Sliding tray of a disc player, 155 mm stroke forwards, 20,000 yearly. Datum: spindle axis (x right, y back), z above the shelf, tray shut, mm.

- Rails: x ±64.2 to ±66.6 at the foot, z 48.5, tapering to ±64.35 to ±66.45 at the top, z 62.5; y −49 to 159. Retaining heads, diameter 12, at x ±76.6, underside z 65.3
- Gear: module 1, 60 teeth, shift −0.35, acetal, axis 101.65, −16, z 61.5 to 65; 20 N blocked
- Disc carrier: 128.4 wide, 2 mm pins at y ±44, z 67.5. It must sink 5.5 in the last 11, while a stop (x ±28.5, y 76) holds it. Spring anchors: x ±50, y 152
- Clamp lid: studs of radius 2.5, y 0, z 79; lift them 8.5 and hold the tray shut
- Stops: x −75.8, y 147, −18, top z 71; switch plungers x −78, −83, z 74.2
- Front's latches: y −60, z 67 to 73
- Turntable, radius 15.5: tray is laid over it

Rack, slots, ramps and lugs must keep their places to each other, so they are one ABS moulding, which also runs well against an acetal gear.

The floor is 2.5 mm thick and slides under the retaining heads with 0.3 mm of play. Runners grip only the right rail, beside the rack, so a width error can't jam the tray. A tail to y 240 keeps 134 mm of them on the rail when open; ending at y 160 would leave 54 mm.

The 2.2 mm side walls carry four slots, 2.3 mm wide, that fall 5.5 mm in 11 mm. Their tops form the lid's ramps, from z 76.5 to 85. Each ramp begins with a 1.2 mm step at 50 degrees, which the studs must climb before the tray can creep open.

A 34 mm slot, open at the back, clears the turntable by 1.5 mm. A hollow lug on the left meets both stops and switches. The slots and latch windows need side cores.

The model, in FreeCAD:

```python
"""Tray."""

import math
import FreeCAD as App
import Part
from FreeCAD import Vector

DRAFT = 0.6
WALL = 2
FACE = 4
SPINDLE_Y = 76
LOADER_NOSE = -50
RAIL_X, RAIL_Z, FLOOR_Z, TRAY_HALF, TRAY_END, TRAY_NOSE = 64.2, 62.5, 65, 66.6, 160, FACE - SPINDLE_Y
GUIDE_END = 240  # the tray's tail keeps 134 mm of its runners on the rail when it is open
SIDE_TOP, RAMP, RAMP_L, DETENT, DETENT_ANGLE = 76.5, 8.5, 13, 1.2, 50  # the lid's ramps begin with a steep step, which keeps the tray shut
LUG = (137, 147)
LUG_Z = 69
END_SWITCH_Z = 71
END_SWITCH_X = -80.5
SLOT, DROP, OVERRUN, WELL_Z, STOP_Y = 17, 5.5, 11, 67.5, 76
CARRIER_PINS, CARRIER_HALF, SPRING_X, ANCHOR_Y = (-44, 44), 64.2, 50, 152
LATCH_Y = 16
LATCH_Z = (67, 73)
MODULE = 1
WHEEL = 60
SHIFT = 0.35
BACKLASH = 0.12
RACK_X = 72
MAIN = (RACK_X + MODULE * (WHEEL / 2 - SHIFT), -16)
LID_Z = 79


def grown(rect, by):
    return rect[0] - by, rect[1] + by, rect[2] - by, rect[3] + by


def both(x0, x1, y0, y1):
    return [(x0, x1, y0, y1), (-x1, -x0, y0, y1)]


def block(rect, start, end, taper=DRAFT):
    """A rectangle extruded from start to end; it narrows on the way."""
    x0, x1 = sorted(rect[:2])
    y0, y1 = sorted(rect[2:])
    inset = abs(end - start) * math.tan(math.radians(taper))
    low, high = (0, inset) if end > start else (inset, 0)
    # a wedge narrows along its y axis, which is then turned up
    wedge = Part.makeWedge(
        x0 + low, min(start, end), -y1 + low, -y1 + high, x0 + high,
        x1 - low, max(start, end), -y0 - low, -y0 - high, x1 - high)
    wedge.rotate(Vector(0, 0, 0), Vector(1, 0, 0), 90)
    return wedge


def blocks(rects, start, end, taper=DRAFT):
    """Rectangles extruded from start to end; they narrow on the way."""
    return [block(rect, start, end, taper) for rect in rects]


def rounded(shape, radius):
    """The shape with its upright edges filleted."""
    upright = [e for e in shape.Edges if abs(e.tangentAt(e.FirstParameter).z) > 0.99]
    return shape.makeFillet(radius, upright)


def prism(points, direction):
    return Part.Face(Part.makePolygon(points + points[:1])).extrude(direction)


def slot(y, z, length, width, angle):
    """A slot through both of the tray's sides."""
    along = Vector(0, math.cos(angle), math.sin(angle))
    across = Vector(0, -math.sin(angle), math.cos(angle)) * (width / 2)
    centre = Vector(-edge, y, z)
    a = centre - along * ((length - width) / 2)
    b = centre + along * ((length - width) / 2)
    wire = Part.Wire([
        Part.LineSegment(a + across, b + across).toShape(),
        Part.Arc(b + across, b + along * (width / 2), b - across).toShape(),
        Part.LineSegment(b - across, a - across).toShape(),
        Part.Arc(a - across, a - along * (width / 2), a + across).toShape(),
    ])
    return Part.Face(wire).extrude(Vector(2 * edge, 0, 0))


def tray_slots():
    """In the tray's sides: the slots that lower the carrier, and a window for the front's latch."""
    slots = [
        slot(y + OVERRUN / 2, WELL_Z + DROP / 2, math.hypot(OVERRUN, DROP) - 0.2 + 2.3, 2.3, math.atan2(DROP, OVERRUN))
        for y in CARRIER_PINS
    ]
    y0, y1, z0, z1 = grown((LATCH_Y - SPINDLE_Y, LATCH_Y - SPINDLE_Y + 2.6, *LATCH_Z), 0.25)
    return slots + [Part.makeBox(2 * edge, y1 - y0, z1 - z0, Vector(-edge, y0, z0))]


edge, gap, flank = RACK_X + MODULE, math.pi * MODULE / 4 + BACKLASH / 2, math.tan(math.radians(20))
foot, step = (LID_Z - SIDE_TOP) * math.tan(math.radians(DETENT_ANGLE / 2)), DETENT / math.tan(math.radians(DETENT_ANGLE))
up = Vector(0, 0, FLOOR_Z - RAIL_Z)

tail = prism(
    [Vector(x, y, RAIL_Z) for x, y in ((36, TRAY_END), (edge, TRAY_END), (edge, GUIDE_END), (56, GUIDE_END))], up)

rack = []
for k in range(-4, 55):
    y = MAIN[1] + k * math.pi * MODULE
    rack.append(prism([
        Vector(RACK_X + x * MODULE, y + s * (gap + x * MODULE * flank), RAIL_Z)
        for x, s in ((-1.25, -1), (1.1, -1), (1.1, 1), (-1.25, 1))
    ], up))

tray = block((-TRAY_HALF, TRAY_HALF, TRAY_NOSE, TRAY_END), RAIL_Z, FLOOR_Z, 0)
tray = tray.fuse(block((-edge, edge, LOADER_NOSE, TRAY_END), RAIL_Z, FLOOR_Z, 0))
tray = tray.cut(rounded(block((-SLOT, SLOT, -SLOT, TRAY_END + SLOT), RAIL_Z, FLOOR_Z, 0), SLOT - 0.5))
# a hard push ends on the carrier's stop
tray = tray.cut(rounded(block((-36, 36, STOP_Y - 0.15, TRAY_END + 5), RAIL_Z, FLOOR_Z, 0), 3))
tray = tray.cut(block((-edge, -TRAY_HALF, LUG[0] - 1, LUG[1] + 1), RAIL_Z, FLOOR_Z, 0))
tray = tray.fuse(tail).removeSplitter()
tray = tray.cut(rack)

# runners, astride the rail beside the rack
tray = tray.fuse(blocks([(x, x + 1.8, LOADER_NOSE, GUIDE_END) for x in (RAIL_X - 1.8, TRAY_HALF)], RAIL_Z, RAIL_Z - 2, 0))
tray = tray.fuse(blocks([(s * (CARRIER_HALF + 0.2), s * TRAY_HALF, TRAY_NOSE, end) for s, end in ((-1, TRAY_END), (1, GUIDE_END))], FLOOR_Z, SIDE_TOP + RAMP))
tray = tray.fuse(block((1 - TRAY_HALF, TRAY_HALF - 1, TRAY_NOSE, TRAY_NOSE + 2.2), FLOOR_Z, SIDE_TOP))
tray = tray.removeSplitter()

# the ramps that lift the lid
ramps = prism([
    Vector(-edge, y, z)
    for y, z in ((TRAY_NOSE, SIDE_TOP), (foot, SIDE_TOP), (foot + step, SIDE_TOP + DETENT), (foot + RAMP_L, SIDE_TOP + RAMP),
                 (TRAY_NOSE, SIDE_TOP + RAMP))
], Vector(2 * edge, 0, 0))
tray = tray.cut(ramps).cut(tray_slots())

tray = tray.fuse(block((END_SWITCH_X - 4.5, -TRAY_HALF + 1, *LUG), END_SWITCH_Z, SIDE_TOP + 1))
tray = tray.fuse(block((END_SWITCH_X - 4.5, -TRAY_HALF + 1, *LUG), END_SWITCH_Z, LUG_Z, 0))
tray = tray.cut(block(grown((END_SWITCH_X - 4.5, WALL - TRAY_HALF, *LUG), -WALL), SIDE_TOP + 1, END_SWITCH_Z))
tray = tray.fuse(blocks(both(SPRING_X - 4, SPRING_X + 4, ANCHOR_Y, ANCHOR_Y + WALL), FLOOR_Z, WELL_Z + 4))
# notches for the springs' hooks
tray = tray.cut(blocks(both(SPRING_X - 0.6, SPRING_X + 0.6, ANCHOR_Y - 1, ANCHOR_Y + 3), WELL_Z + 4, WELL_Z + 1.5, 0))

result = tray.removeSplitter()
Part.show(result)
```
